Antennas on a boat's foredeck stand under a thin plastic cap. Two of these parts hold the cap down, and 200 a year are needed.

Datum: the foredeck's surface, and the line where the cap's inner rear face meets it.

- The rear face rises forward at 70 degrees to the deck. The front face meets the deck 207 mm further on and rises aft at 50 degrees.
- The cap is 2.4 mm thick. Its rim stops 0.5 mm above the deck, so that spray drains. Each face has a hole for an M4 x 8 screw, 25 mm up the slope, driven from outside; nobody can reach behind it.
- The deck offers two M4 studs, 53 and 153 mm forward of the datum.
- The cap's ceiling is 44.6 mm above the deck. The nearest antenna is 42 mm to one side of the studs' line.
- Loads are wind, spray and a tug by hand.
- Damp, outdoors.

The cap comes down to just above the deck on two slopes, so one strip with a tab at each end can hold both and keep their distance right. I fold it from 1.5 mm 5052, 30 mm wide, which stays well clear of the antennas. The loads are small.

The base fills the 207 mm between the slopes, with 4.5 mm holes for the two studs. The tabs lean at 70 and 50 degrees and lie flat on the cap's inside, so the screws don't bend the plastic. They are 38 mm long. That leaves 13 mm beyond each screw and keeps the taller tab at 36 mm, under the ceiling.

Since no hand reaches behind, the tabs have 5.4 mm holes for clinching nuts, pressed in before the strip is fitted. It is anodised against the damp.

CAD program (CadQuery, mm):

```python
"""Cap bracket.

z = 0 is the foredeck's surface, x points forward, and y = 0 is the strip's middle. The datum line, at the foot of the cap's inner rear face, lies at x = 476.6.
"""

import math
import cadquery as cq

THIN, THIN_BEND = 1.5, 2  # panels: thickness, inner bend radius
DECK_T = 1
CLEAR = {3: 3.4, 4: 4.5, 6: 6.6, 8: 9, 12: 12.2, 20: 20.3, 22: 22.3}
CLINCH_HOLE = {4: 5.4}
DECK_Z = 520
RIM_Z = DECK_Z - DECK_T
BOW_X, KNUCKLE_Z, BOW_SLOPE = 728, 470, 50
FOREDECK_X = 474
CAP_REAR_SLOPE = 70
CAP_WALL = 2.4
CAP_BRACKET_Y = 150
CAP_BRACKET_W = 30
CAP_TAB = 38
CAP_SCREW_AT = 25
CAP_STUDS_X = (530, 630)


def sin(degrees):
    return math.sin(math.radians(degrees))


def cos(degrees):
    return math.cos(math.radians(degrees))


def tan(degrees):
    return math.tan(math.radians(degrees))


BOW_TOP = (BOW_X - (RIM_Z - KNUCKLE_Z) / tan(BOW_SLOPE), RIM_Z)


def cap_feet(inset=0):
    """Where the cap's rear and front slopes meet the foredeck."""
    return FOREDECK_X + inset / sin(CAP_REAR_SLOPE), BOW_TOP[0] - inset / sin(BOW_SLOPE)


def cap_screws(inset=0, ys=(-CAP_BRACKET_Y, CAP_BRACKET_Y)):
    """Planes on the two slopes at the cap's screws, so far under its skin."""
    rear, front = cap_feet(CAP_WALL)
    slopes = [
        (cq.Vector(rear, 0, 0), cq.Vector(cos(CAP_REAR_SLOPE), 0, sin(CAP_REAR_SLOPE)), cq.Vector(-sin(CAP_REAR_SLOPE), 0, cos(CAP_REAR_SLOPE))),
        (cq.Vector(front, 0, 0), cq.Vector(-cos(BOW_SLOPE), 0, sin(BOW_SLOPE)), cq.Vector(sin(BOW_SLOPE), 0, cos(BOW_SLOPE))),
    ]
    return [
        cq.Plane(origin=foot + cq.Vector(0, y, 0) + rise * CAP_SCREW_AT + out * (CAP_WALL - inset), xDir=(0, 1, 0), normal=out)
        for y in ys
        for foot, rise, out in slopes
    ]


rear, front = cap_feet(CAP_WALL)
rear_tip = (rear + CAP_TAB * cos(CAP_REAR_SLOPE), CAP_TAB * sin(CAP_REAR_SLOPE))
front_tip = (front - CAP_TAB * cos(BOW_SLOPE), CAP_TAB * sin(BOW_SLOPE))

bracket = (
    cq.Workplane("XZ")
    .polyline([
        rear_tip,
        (rear, 0),
        (front, 0),
        front_tip,
        (front_tip[0] - THIN * sin(BOW_SLOPE), front_tip[1] - THIN * cos(BOW_SLOPE)),
        (front - THIN / tan(BOW_SLOPE / 2), THIN),
        (rear + THIN / tan(CAP_REAR_SLOPE / 2), THIN),
        (rear_tip[0] + THIN * sin(CAP_REAR_SLOPE), rear_tip[1] - THIN * cos(CAP_REAR_SLOPE)),
    ])
    .close()
    .extrude(CAP_BRACKET_W / 2, both=True)
)

# bends: inside, then outside
bracket = bracket.edges("|Y").filter(lambda e: abs(e.Center().z - THIN) < 0.01).fillet(THIN_BEND)
bracket = bracket.edges("|Y").filter(lambda e: abs(e.Center().z) < 0.01).fillet(THIN_BEND + THIN)

studs = (
    cq.Workplane("XY")
    .pushPoints([(x, 0) for x in CAP_STUDS_X])
    .circle(CLEAR[4] / 2)
    .extrude(2 * THIN, both=True)
)
bracket = bracket.cut(studs)
for plane in cap_screws(CAP_WALL, [0]):
    bracket = bracket.cut(cq.Workplane(plane).circle(CLINCH_HOLE[4] / 2).extrude(2 * THIN, both=True))

result = bracket
```
